Six gear racks lie end to end under a robot track. At each joint a tie keeps the two ends together if a screw settles.

- It lies on the racks' flat undersides, beneath the last screw of each rack. These M12 screws, of class 12.9, are 62.5 mm either side of the joint and 27 mm behind the pitch line; their heads are 18 mm across.
- The screws are 80 mm long. They pass 60 mm of rack and seat into a tapped plate 20 mm thick.
- The next screws are 187.5 mm from the joint.
- Free space under the racks: from 12 to 45 mm behind the pitch line, 29 mm deep.
- Load: peak drive force is 14 kN over eight screws a rack, so 1.75 kN if one lets go.
- Oily, with chips about. 60 a year.

Every millimetre of tie under the screw heads is a millimetre of thread lost, so the tie should be thin. At 3 mm the 80 mm screws still hold 17 mm in the tapped plate.

The load allows it. Beside a 13.5 mm hole, a strip 26 mm wide keeps 12.5 × 3 mm, and 1.75 kN puts 47 MPa on it. Mild steel S235 is enough for that. Under the screw heads it bears about 490 MPa. A class 12.9 screw at its full 70 kN would put 630 MPa on the 111 mm² between the head's rim and the hole, sink in and slacken. So the screws through the tie are tightened to 80 N m only: that gives about 40 kN and 360 MPa, and at a friction of 0.15 each still holds 6 kN.

The 26 mm width gives each 18 mm head a 4 mm margin on both sides. It covers 14 to 40 mm behind the pitch line, inside the free strip. The length is 160 mm: 125 mm between holes and 17.5 mm beyond each, well short of the next screws.

Outline and holes are laser-cut in one go, with 4 mm corners. The strap is tumbled and painted, but the side toward the racks stays bare, and so does a 22 mm circle round each hole on the other side. Paint there would creep under the screws' pull and let them settle.

CAD program (CadQuery, mm):

```python
"""Rack strap. Joins two racks under their end screws.

The joint is at x = 0. The screws' line is y = 0, 27 mm behind the pitch line. The top, z = 0, lies on the racks' undersides.
"""

import cadquery as cq

CLEAR = {3: 3.4, 4: 4.5, 6: 6.6, 8: 9, 10: 11, 12: 13.5, 14: 16, 16: 17.5, 20: 22, 24: 26}
RACK_HOLES = [(-125 * (k + 0.5), 27) for k in range(8)]
RACK_STRAP = (160, 26)
THIN = 3

strap = (
    cq.Workplane("XY", origin=(0, 0, -THIN))
    .box(*RACK_STRAP, THIN, centered=(True, True, False))
    .edges("|Z")
    .fillet(4)
    .faces(">Z")
    .workplane(origin=(0, 0, 0))
    .pushPoints([(RACK_HOLES[0][0], 0), (-RACK_HOLES[0][0], 0)])
    .hole(CLEAR[12])
)

result = strap
```
